The table of our shop press is a pair of long members, back to back with a gap between them, and I need one of those members. It rests on two loose 18 mm cross pins, 255 mm either side of its middle. Measured outward from its back, each pin reaches 70 mm.

Work sits on loose plates that lie across both members and reach 22.5 mm outward from the back. Full load is 53.5 kN on each member, taken at the middle. Reinforcing bars 15 mm thick will be welded to the back along its top and bottom edges. They are 22 high at the middle and taper to 6 high at 160 mm each way.

To change height, one person lifts the table by its ends with bare hands. The finished table should stay near 11 kg. Two per press makes 6,000 a year.

A standard hot-rolled channel puts its steel at top and bottom, gives the plates a flat seat and needs only sawing. UPN 65 in S355 is 65 high and 42 wide and weighs 4.2 kg at 590 long.

The moment at the middle is 26.75 kN x 255 mm = 6.8 kNm. The channel alone has 17.7 cm³ and would see 385 MPa, past its yield of 355. With the reinforcing bars it has 27.5 cm³ and sees 248 MPa. Where the bars end, the moment has fallen to 2.5 kNm, and the bare channel takes 144 MPa.

The flanges point outward, so the flat back takes the bars. At 590 long, each end stands 40 mm beyond its pin, which gives a hand something to hold. The edges round both ends are broken 0.4 for that reason.

CAD program (CadQuery, mm):

```python
"""Bed channel. Hot-rolled channel along x, flanges toward +y; origin at the middle of its back."""

import cadquery as cq

EDGE_BREAK = 0.4  # on the open edges of pieces that are too long to tumble
BED_L = 590
BED_H, BED_FLANGE, BED_WEB, BED_ROOT_T, BED_TOE_T, BED_ROOT_R, BED_TOE_R = 65, 42, 5.5, 8.7, 5.8, 7.5, 4  # DIN 1026 channel UPN 65

top = BED_H / 2
upper = [(BED_WEB, top - BED_ROOT_T), (BED_FLANGE, top - BED_TOE_T), (BED_FLANGE, top), (0, top)]
channel = (
    cq.Workplane("YZ", origin=(-BED_L / 2, 0, 0))
    .polyline([(y, -z) for y, z in reversed(upper)] + upper)
    .close()
    .extrude(BED_L)
)
channel = channel.edges("|X").filter(lambda e: abs(e.Center().y - BED_WEB) < 0.01).fillet(BED_ROOT_R)
channel = (
    channel.edges("|X")
    .filter(lambda e: abs(e.Center().y - BED_FLANGE) < 0.01 and abs(e.Center().z) < top - 0.01)
    .fillet(BED_TOE_R)
)
# The edges round both ends of a length of section.
channel = channel.faces("<X or >X").edges().chamfer(EDGE_BREAK)

result = channel
```
